At the far end of a linear axis a belt pulley runs free between two ball bearings, and it needs a shaft. Measure from the pulley's middle.

The pulley is aluminium, bore 27.00 and 26.2 long, and must sit on the shaft without play; it can be heated for fitting. A loose spacer of bore 27.2 fills the gap between pulley and bearing on each side. The bearings are 25 x 37 x 7, their inner faces 16 out on each side, and the shaft must set that distance. Fixed covers leave free room to 27.75 out. The belt loads the pulley with up to 1,800 N, at 300 rpm. The shaft goes in from one side. 400 a year.

This is a plain turned and ground shaft in C45, solid, since nothing has to pass through it.

The middle seat is 27.05 mm, which gives the heated pulley 0.05 mm of interference and still passes the spacers. It ends 16 mm out on each side, and the step down to the journals is the shoulder that the bearings' inner rings are pressed against. The journals are 25.01 mm, a light press fit.

Each end stops at 24 mm, 1 mm past its bearing and well inside the covers. Bevels lead the pulley and bearings on.

Strength does not decide anything. Even with all 1,800 N at the middle, between bearing centres 39 mm apart, the moment is 900 N x 19.5 mm = 17.6 N m, or 9 MPa in the 27 mm section.

The part in CadQuery (millimetres):

```python
"""Idler shaft."""

import cadquery as cq

LEAD_IN = 0.5
PULLEY_BORE = 27
BEARING = (25, 37, 7)
BEARING_X, SHAFT_END = 16, 24
SEAT_D, SEAT_BEVEL, JOURNAL_D = PULLEY_BORE + 0.05, 0.3, BEARING[0] + 0.01  # the pulleys are shrunk on at 120 C, and hold 100 N m without a key


def shaft_outline(end):
    """Journal and shoulder from the middle to one end."""
    seat, journal = SEAT_D / 2, JOURNAL_D / 2
    return [(seat, BEARING_X - SEAT_BEVEL), (seat - SEAT_BEVEL, BEARING_X), (journal, BEARING_X), (journal, end - LEAD_IN), (journal - LEAD_IN, end)]


def pulley_shaft(end):
    lower = [(r, -z) for r, z in reversed(shaft_outline(SHAFT_END))]
    return (
        cq.Workplane("XZ")
        .polyline([(0, -SHAFT_END), *lower, *shaft_outline(end), (0, end)])
        .close()
        .revolve(360, (0, 0, 0), (0, 1, 0))
    )


result = pulley_shaft(SHAFT_END)
```
